Between a robot's driven left shoulder and its hand-set elbow we need a short link. Datum: shoulder axis at the link's inner face, x outward, z up, in mm. The torso's boss ends at x −0.4. The servo's horn has a 7 mm hub and an arm 1.5 thick that points down to z −11, with its outer face at x 1.4; an M2 by 8 screw with a 4 mm head holds it from outside. The elbow's axis is parallel, at z −21. The forearm's tongue, 7 thick with a 7.5 radius end, must run between x 4.1 and 11.1, and its cuff starts 8.2 from the elbow and swings 95° each way. An M2 by 14 screw, a washer 5 by 1.5, an O-ring squeezed to 1.2 and a lock nut, 4 across flats and 2.8 high, press the tongue outward with 18 N. The servo stalls at 0.18 N m. Make 100 a year.

The elbow must hold by friction, so the link ends in a fork and the tongue bears on its outer cheek. The slot is 7.4 mm wide for the 7 mm tongue. The inner cheek, 3.7 mm thick, has a 5.4 mm bore that guides the washer. Outside, the nut sits in a hexagon over a 1 mm web, and the tongue backs that web up, so the 18 N only squeezes it.

The cheeks end in a 7.5 mm radius about the elbow, 0.7 mm short of the cuff at 8.2. The link is 15 mm deep, so a forearm bent past 90° still passes its front and back.

The horn lies in a pocket 1.4 mm deep that follows its outline. At stall the horn's tip pushes with about 0.18 / 0.011 = 16 N. A 2 mm web takes the screw, through a 4.6 mm bore from outside.

It is printed in PLA, rear face down, so that layers run along the cheeks.

The part in CadQuery (millimetres):

```python
"""Left upper arm."""

import cadquery as cq

PLAY = 0.2  # on each side, between a print and what it takes
LEAD_IN = 0.4
SCREW_D = 2
CLEAR_D = 2.4
RECESS_D = 4.6
SPLINE_H = 3.2
HUB_D = 7
HORN_T = 1.5
HORN_L = 11
HORN_TIP_D = 4.4
HORN_TOP = SPLINE_H + HORN_T
WEB, BRIDGE_STEP = 2, 0.25
HORN_SEAT = HORN_TOP + WEB
SHOULDER_X = 41.1
ARM_X, ARM_W, ARM_T, ARM_L = 44.4, 15.2, 15, 21
ARM_TOP, ARM_TOP_W, ARM_TOP_ROUND, ARM_BELLY = 6.5, 12, 3.5, -11
CHEEK, FORK_W, FORK_Z = 3.7, 7.4, -9.6
ARM_OUTER_ROUND, ARM_INNER_ROUND = 2.6, 1.2
ELBOW_RECESS_D = 6.6
ELBOW_RECESS = 1.2
WASHER_D = 5
NUT_AF = 4
NUT_SEAT = 12.1
SIGHT_X, SIGHT_W, SIGHT_L = 3.1, 2.4, 4
ARM_HORN = cq.Plane(origin=(SHOULDER_X - ARM_X, 0, 0), xDir=(0, 0, -1), normal=(1, 0, 0))


def horn_outline(play):
    tip, root = HORN_TIP_D / 2 + play, HUB_D / 2 - 0.5 + play
    return (
        cq.Sketch()
        .circle(HUB_D / 2 + play)
        .polygon([(0, -root), (HORN_L + play, -tip), (HORN_L + play, tip), (0, root), (0, -root)])
        .clean()
    )


def bridged_hole(span, length):
    """A screw's hole that starts in a slot, `span` long, and a square. They help a printer bridge round a hole that stands over a hollow; in this link, printed rear face down, it lies on its side and doesn't need them."""
    side = CLEAR_D + 0.2
    return (
        cq.Workplane("XY").circle(CLEAR_D / 2).extrude(length)
        .union(cq.Workplane("XY").rect(side, span).extrude(BRIDGE_STEP))
        .union(cq.Workplane("XY").rect(side, side).extrude(2 * BRIDGE_STEP))
    )


def horn_pocket(mouth, recess):
    """What a link leaves free for horn and horn screw. mouth: where the link's face lies along the shaft; recess: room over the screw's head."""
    lead_in = (
        cq.Workplane("XY", origin=(0, 0, mouth - 0.1))
        .placeSketch(
            horn_outline(PLAY + LEAD_IN + 0.1),
            horn_outline(PLAY).moved(cq.Location(cq.Vector(0, 0, LEAD_IN + 0.1))),
        )
        .loft(ruled=True)
    )
    return (
        cq.Workplane("XY", origin=(0, 0, mouth - 1))
        .placeSketch(horn_outline(PLAY))
        .extrude(HORN_TOP - mouth + 1)
        .union(lead_in)
        .union(bridged_hole(HUB_D - PLAY, WEB).translate((0, 0, HORN_TOP)))
        .union(cq.Workplane("XY", origin=(0, 0, HORN_SEAT)).circle(RECESS_D / 2).extrude(recess))
    )


half = ARM_T / 2
arm = (
    cq.Workplane("YZ")
    .moveTo(half, -ARM_L)
    .lineTo(half, ARM_TOP - ARM_TOP_ROUND)
    .tangentArcPoint((half - ARM_TOP_ROUND, ARM_TOP), relative=False)
    .lineTo(-half + ARM_TOP_ROUND, ARM_TOP)
    .tangentArcPoint((-half, ARM_TOP - ARM_TOP_ROUND), relative=False)
    .lineTo(-half, -ARM_L)
    .threePointArc((0, -ARM_L - half), (half, -ARM_L))
    .close()
    .extrude(ARM_W + 1)
)

# The outer face is one arc, widest a little above the elbow
outside = (
    cq.Workplane("XZ")
    .moveTo(ARM_TOP_W, ARM_TOP + 1)
    .threePointArc((ARM_W - 0.2, ARM_BELLY), (ARM_W - 0.6, -ARM_L - half - 1))
    .lineTo(ARM_W + 2, -ARM_L - half - 1)
    .lineTo(ARM_W + 2, ARM_TOP + 1)
    .close()
    .extrude(ARM_T, both=True)
)
arm = arm.cut(outside)
arm = arm.faces("<X").edges().fillet(ARM_INNER_ROUND)
arm = arm.faces(">X").edges().fillet(ARM_OUTER_ROUND)

fork = (
    cq.Workplane("XY")
    .box(FORK_W, 2 * ARM_T, FORK_Z + ARM_L + ARM_T, centered=(False, True, False))
    .translate((CHEEK, 0, -ARM_L - ARM_T))
)
sight = (
    cq.Workplane("XY")
    .box(SIGHT_W, half - SCREW_D, SIGHT_L, centered=(False, False, True))
    .translate((SIGHT_X, SCREW_D, 0))
)
pocket = horn_pocket(ARM_X - SHOULDER_X, ARM_W).val().moved(ARM_HORN.location)
arm = arm.cut(fork).cut(cq.Workplane(obj=pocket)).cut(sight)

# The elbow's screw presses the tongue on the outer cheek through an O-ring; the inner cheek guides its washer
elbow = cq.Workplane("YZ", origin=(0, 0, -ARM_L))
arm = (
    arm.cut(elbow.circle(CLEAR_D / 2 - 0.1).extrude(2 * ARM_W))
    .cut(elbow.circle(ELBOW_RECESS_D / 2).extrude(ELBOW_RECESS))
    .cut(elbow.circle(WASHER_D / 2 + PLAY).extrude(CHEEK))
)
nut = (
    cq.Workplane("YZ", origin=(NUT_SEAT, 0, -ARM_L))
    .polygon(6, NUT_AF + 0.1, circumscribed=True)
    .extrude(ARM_W)
)
arm = arm.cut(nut)

result = arm
```
